What is needed is a lock that keeps a drone's folding antenna mast upright and is worked by hand. 120 a year.

Measured from the mast's pivot, z up:
- The fixed foot has a round spigot of 9.8 mm that ends at z = 10. At z = 6 it widens to a 14 mm shoulder.
- The mast's stem above it has an external thread M8 x 0.75 from z = 11.5 to 25.5, and a 9.5 mm flange whose underside is at z = 27.
- Locked, the part must tie stem and spigot together against 0.25 N m at the pivot. Freed, it must clear the spigot and stay on the stem.
- It must not work loose under rotor vibration.
- Snow and meltwater, down to −25 °C.

A threaded sleeve that comes down over the spigot does the whole job. It is turned from aluminium 6061-T6: knurled, bored and tapped from the skirt's end, with the cone cut in a second chucking on a threaded arbor, which spares the knurl.

It is 15 mm long. Screwed down on the shoulder at z = 6, it reaches z = 21. Its skirt, bored to 10 mm, overlaps the spigot by 4 mm with 0.2 mm of play. Eight turns lift it by 6 mm to the flange, and it then clears the spigot by 2 mm.

The thread is 9.5 mm long. The overlap's middle is 8 mm above the pivot, so 0.25 N m becomes a pair of forces of some 31 N, one at the overlap and one at the pivot. The thread's middle is about 8 mm higher still, so the thread takes 31 N and a tilting moment of about 0.26 N m, which is little for an M8. The fine pitch gives a lead angle under 2°, so a tightened collar holds by friction; whether it also does so under vibration has to be tested.

Outside it is 13 mm and tapers to 10 mm at the top. Smooth, it would not be enough for wet or gloved fingers: a pinch of 30 N at a friction of 0.15 would turn it with only 0.06 N m, too little to tighten it reliably or to free it from ice. So the 13 mm band has a straight knurl of 0.8 mm pitch from z = 7 to 12.5, 0.3 mm deep. The band is turned to 12.8 mm and the knurl is rolled before the skirt is bored, which raises it to 13 mm.

If half of the pinch bears on the grooves' 45° flanks, 30 N turn the collar with 15 N × 13 mm, or 0.2 N m. At a friction of 0.2 that presses it on the shoulder with some 90 N. To stay seated against 0.25 N m it needs about 40 N at its rim, 6.2 mm from the axis; smooth, it would get under 30 N. Ice that fills the skirt's gap, at some 0.5 MPa on 126 mm², takes about 0.3 N m to break, and the tightened collar itself another 0.17 N m to loosen. Together that is a pinch of some 75 N, which not every hand can give; without it, the ice has to be thawed. A collar that is frozen in its thread as well takes more, and has to be thawed first.

CAD program (build123d, mm):

```python
"""Mast collar."""

from build123d import *

FOOT_SHOULDER = 6
FOOT_SPIGOT = (10, 10)
STEM_THREAD = 8
COLLAR_D = 13
COLLAR_TOP = 21
KNURL_Z, KNURL_GROOVES, KNURL_DEPTH = (7, 12.5), 51, 0.3  # a pitch of 0.8; rolled before the skirt is bored
X = Vector(1, 0, 0)
Y = Vector(0, 1, 0)
SIDE = Plane(origin=(0, 0, 0), x_dir=X, z_dir=-Y)  # sketches in x and z


def outline(corners, plane=Plane.XY):
    """A sketch through (x, y) corners; a third number rounds that corner."""
    with BuildSketch(plane) as sketch:
        Polygon(*[c[:2] for c in corners], align=None)
        for x, y, radius in (c for c in corners if len(c) > 2):
            fillet(sketch.vertices().sort_by_distance((x, y, 0))[0], radius)
    return sketch.sketch


def turned(profile, mode=Mode.ADD):
    """Revolves (diameter, z) corners about z."""
    revolve(outline([(c[0] / 2, *c[1:]) for c in profile], SIDE), Axis.Z, mode=mode)


MAST_COLLAR_OUTSIDE = [(COLLAR_D - 0.6, FOOT_SHOULDER), (COLLAR_D, FOOT_SHOULDER + 0.3), (COLLAR_D, FOOT_SHOULDER + 7), (COLLAR_D - 3, COLLAR_TOP)]
MAST_COLLAR_SKIRT = FOOT_SPIGOT[1] + 1.5

with BuildPart() as collar:
    turned([*MAST_COLLAR_OUTSIDE, (STEM_THREAD, COLLAR_TOP), (STEM_THREAD, MAST_COLLAR_SKIRT), (FOOT_SPIGOT[0], MAST_COLLAR_SKIRT), (FOOT_SPIGOT[0], FOOT_SHOULDER)])
    with BuildSketch(Plane.XY.offset(KNURL_Z[0])):  # squares on edge cut the knurl's 90 degree grooves
        with PolarLocations(COLLAR_D / 2, KNURL_GROOVES):
            Rectangle(KNURL_DEPTH * 2 ** 0.5, KNURL_DEPTH * 2 ** 0.5, rotation=45)
    extrude(amount=KNURL_Z[1] - KNURL_Z[0], mode=Mode.SUBTRACT)

result = collar.part
```
